Design the shaft of a 3,000 rpm servo motor. Positions run rearward from the mounting face.

- Output: 14 h6, ending at -30; key 5 x 5 x 20 centred at -17; M5 thread in the end. Hubs up to 25 long must stop before the pilot, which reaches -3.
- Lip seal for 15 mm, from -2.7 to 2.3.
- Bearing 6202 from 5.5 to 16.5, fitted from the front.
- Rotor core from 25 to 105, bore 16 +0.012/-0.04, driven by its fit alone, with a 3 mm plate at each end. All of it is fitted from the rear.
- Bearing 6001 from 126 to 134, which locates the shaft both ways.
- Encoder hub from 137, bore 8 and 8 deep, with an M3 set screw 3.8 in.

Loads are 180 N across at -17, 90 N along the axis and 5.73 N m. Make 30,000 a year.

Everything slides on from one end or the other, so the diameters fall both ways from a 19.5 collar between 16.5 and 22. The collar locates the front bearing on one face and the rotor's plate on the other.

I turn it from C45, harden the seal's track and grind the seats. Undercuts 1.1 wide at the shoulders give the wheel its run-out.

Stress is low. The rear bearing carries 180 × 28 / 119 = 42 N, which bends the 14.6 undercut inside the front bearing with 16 MPa. The bores of the bearings and core set the sizes.

The seal's track is 14.96, so the 15 mm bearing passes over it without scoring it. Its square shoulder at -4 stops a hub 1 short of the pilot, provided that the hub's bore is chamfered by less than 0.4. The core's seat is 16.03, for a press fit. The rear bearing sits between a shoulder at 126 and a circlip groove at 134. The tail has a flat, so that the set screw's burr can't jam the encoder hub.

The model, in build123d:

```python
"""Shaft."""

import math
from build123d import *

def slope(degrees):
    return math.tan(math.radians(degrees))


PITCH = {2.5: 0.45, 3: 0.5, 5: 0.8}
LEAD = 0.5  # lead-in chamfers
END_D, END_L = 14 - 0.005, 30
KEY_W, KEY_L, KEYWAY_DEPTH, KEY_X = 5, 20, 3, -17
KEYWAY_W = KEY_W - 0.03  # P9
END_THREAD, END_SINK, END_THREAD_L, END_DRILL_L = 5, 6, 10, 13  # depths
HOUSING_X = 11
SEAL_D = 15
SEAL_X = 2.3  # the seal's shoulder
WAVE_X, WAVE_H = 3.8, 1.7  # the wave washer's shoulder, and its working height, at which it gives 60 N; its free height is 3.8
FRONT_BEARING = (15, 35, 11, 21.4)
REAR_BEARING = (12, 28, 8, 17.1)
FRONT_BEARING_X = WAVE_X + WAVE_H
BEARING_FIT = 0.005  # k5 on the shaft, for bearings with C3 clearance
HOUSING_L = 116
SHIELD_X = HOUSING_X + HOUSING_L
REAR_BEARING_X = SHIELD_X - 1
SHEET = 0.5
SHEETS = 160
STACK, STACK_X = SHEET * SHEETS, 25  # stacked to this height within half a sheet, by adding or leaving out sheets
CORE_BORE = 16
CORE_FIT = 0.03
BALANCE_T = 3
TRACK_X, TRACK_EDGE = -4, 0.1  # a square shoulder stops a hub short of the pilot
TRACK_D, TRACK_TO = SEAL_D - 0.04, SEAL_X + 0.5  # the bearing passes over the seal's track without scoring it
COLLAR_D, COLLAR_FROM, COLLAR_TO = 19.5, FRONT_BEARING_X + FRONT_BEARING[2], STACK_X - BALANCE_T
CORE_SEAT_TO = STACK_X + STACK + BALANCE_T + 1
WAIST_D = 15
CLIP_X, SHAFT_CLIP_D, SHAFT_CLIP_T, CLIP_PLAY = REAR_BEARING_X + REAR_BEARING[2], 11.5, 1, 0.1  # DIN 471 12 x 1
HOLDER_X, TAIL_D, TAIL_L, TAIL_PLAY = CLIP_X + 3, 8, 7.5, 0.02
UNDERCUT_W, UNDERCUT = 1.1, 0.2
FLAT_DEPTH = 0.5
FLAT_L = 5
SET_SCREW_AT = 3.8
CENTRE_D = 3
HANGING = (Align.CENTER, Align.CENTER, Align.MAX)


def section(points, plane=Plane.XZ):
    """A closed polygon on a plane; on XZ its points are (radius, height) of a turned shape."""
    with BuildSketch(plane) as sketch:
        with BuildLine():
            Polyline(*points, close=True)
        make_face()
    return sketch.sketch


def tapped(d, thread_l, drill_l):
    """A blind tapped hole, down from z = 0."""
    with BuildPart() as hole:
        Cylinder(d / 2, thread_l, align=HANGING)
        Cylinder((d - PITCH[d]) / 2, drill_l, align=HANGING)
    return hole.part


FRONT_JOURNAL_D = FRONT_BEARING[0] + BEARING_FIT
CORE_SEAT_D = CORE_BORE + CORE_FIT
JOURNAL_D = REAR_BEARING[0] + BEARING_FIT
TAIL_X = HOLDER_X + TAIL_L
SHAFT_GROOVES = [(TRACK_X - UNDERCUT_W, UNDERCUT_W, END_D - 2 * UNDERCUT), (COLLAR_FROM - UNDERCUT_W, UNDERCUT_W, FRONT_BEARING[0] - 2 * UNDERCUT),
                 (COLLAR_TO, UNDERCUT_W, CORE_BORE - 2 * UNDERCUT), (REAR_BEARING_X, UNDERCUT_W, REAR_BEARING[0] - 2 * UNDERCUT), (CLIP_X, SHAFT_CLIP_T + CLIP_PLAY, SHAFT_CLIP_D)]


def shaft_profile(stock=0.0):
    """Diameter and place along the shaft, front half and rear half; stock stays on the faces that are ground."""
    end, track, front_journal, seat, journal = (d + 2 * stock for d in (END_D, TRACK_D, FRONT_JOURNAL_D, CORE_SEAT_D, JOURNAL_D))
    tail = TAIL_D - TAIL_PLAY
    front = [(END_D - 1.2, -END_L), (end, 0.6 + stock - END_L), (end, TRACK_X), (TRACK_D - 2 * TRACK_EDGE, TRACK_X), (track, TRACK_X + TRACK_EDGE + stock), (track, TRACK_TO),
             (front_journal, TRACK_TO + 1), (front_journal, COLLAR_FROM), (COLLAR_D - 0.6, COLLAR_FROM), (COLLAR_D, COLLAR_FROM + 0.3)]
    rear = [(COLLAR_D, COLLAR_TO), (seat, COLLAR_TO), (seat, CORE_SEAT_TO), (WAIST_D, CORE_SEAT_TO + 2), (WAIST_D, REAR_BEARING_X), (journal, REAR_BEARING_X),
            (journal, HOLDER_X - LEAD - stock), (JOURNAL_D - 2 * LEAD, HOLDER_X), (tail, HOLDER_X), (tail, TAIL_X - LEAD), (tail - 2 * LEAD, TAIL_X)]
    return front, rear


front, rear = shaft_profile()
with BuildPart() as shaft:
    revolve(section([(0, END_SINK / 2 - END_L), (END_SINK / 2, -END_L), *[(d / 2, z) for d, z in front + rear], (CENTRE_D / 2, TAIL_X), (0, TAIL_X - CENTRE_D / 2 / slope(30))]))
    for z, width, d in SHAFT_GROOVES:
        revolve(section([(d / 2, z), (COLLAR_D, z), (COLLAR_D, z + width), (d / 2, z + width)]), mode=Mode.SUBTRACT)
    with Locations(Location((0, 0, -END_L), (180, 0, 0))):
        add(tapped(END_THREAD, END_THREAD_L, END_DRILL_L), mode=Mode.SUBTRACT)
    with BuildSketch(Plane.XZ.offset(KEYWAY_DEPTH - END_D / 2)):
        with Locations((0, KEY_X)):
            SlotOverall(KEY_L, KEYWAY_W, rotation=90)
    extrude(amount=-KEY_W, mode=Mode.SUBTRACT)
    # flat for the magnet holder's set screw
    with Locations((0, TAIL_D / 2 - FLAT_DEPTH, HOLDER_X + SET_SCREW_AT)):
        Box(TAIL_D, 1, FLAT_L, align=(Align.CENTER, Align.MIN, Align.CENTER), mode=Mode.SUBTRACT)

result = shaft.part
```
